- Cushions the carriage of a small linear module when its motor drives it slowly into the end of travel at full torque: 450 N along the screw's axis.
- Sits in an 11 mm hole round the screw, in a wall 2 mm thick at one end of the module and 3 mm at the other. A bearing lies directly behind, and must not be touched.
- The screw, 8 mm across, turns through the middle.
- At one end four screw heads, 4.7 across, stand round it, centred 10.8 from the axis.
- It meets a flat steel plate with a 9 mm hole; the plate's nearest edge lies 6 mm from the axis. Two M2 pan heads, 4 across and 1.6 high, stand on that plate 8.5 from the axis.
- Must go in by hand and stay in without extra parts.
- 6,000 a year. Grease is present.

Polyurethane stands grease and repeated squeezing, and compression moulding forms the whole ring, with only the flash to trim. The mould parts at the foot.

The spigot is 11.6 across for the 11 hole, so it holds by its own squeeze. It is 1.8 long, short of the thinner wall, and never reaches the bearing. The 9.8 bore shrinks when the spigot is pressed in, but still clears the 8 mm screw.

The foot is 16 across, which keeps it just inside the four screw heads. From there the ring tapers over 6 mm to a nose 13 outside and 10 inside, so it lands on the plate round the 9 mm hole, all but a sliver that overhangs the nearest edge by up to 0.5 mm. At 450 N the nose carries about 8.6 MPa (450 / 52.5 mm²).

The pan heads touch the tapered flank about 0.6 mm before the plate meets the nose; the rubber gives way there.

The part in OpenSCAD (millimetres):

```openscad
// Bumper.

$fn = 96;

// urethane, 90 Shore A
BUMPER_L = 6;
BUMPER_FOOT = 16;
BUMPER_NOSE = 13;
BUMPER_MOUTH = 10;

// pressed in, the spigot's bore still clears the 8 mm screw
BUMPER_HOLE = 11;
BUMPER_SPIGOT = 1.8;
BUMPER_SQUEEZE = 0.6;
BUMPER_BORE = 9.8;

spigot = (BUMPER_HOLE + BUMPER_SQUEEZE) / 2;

module bumper() {
    rotate_extrude()
        polygon([
            [BUMPER_BORE / 2, -BUMPER_SPIGOT],
            [spigot - 0.5, -BUMPER_SPIGOT],
            [spigot, 0.5 - BUMPER_SPIGOT],
            [spigot, 0],
            [BUMPER_FOOT / 2, 0],
            [BUMPER_NOSE / 2, BUMPER_L],
            [BUMPER_MOUTH / 2, BUMPER_L]
        ]);
}

bumper();
```
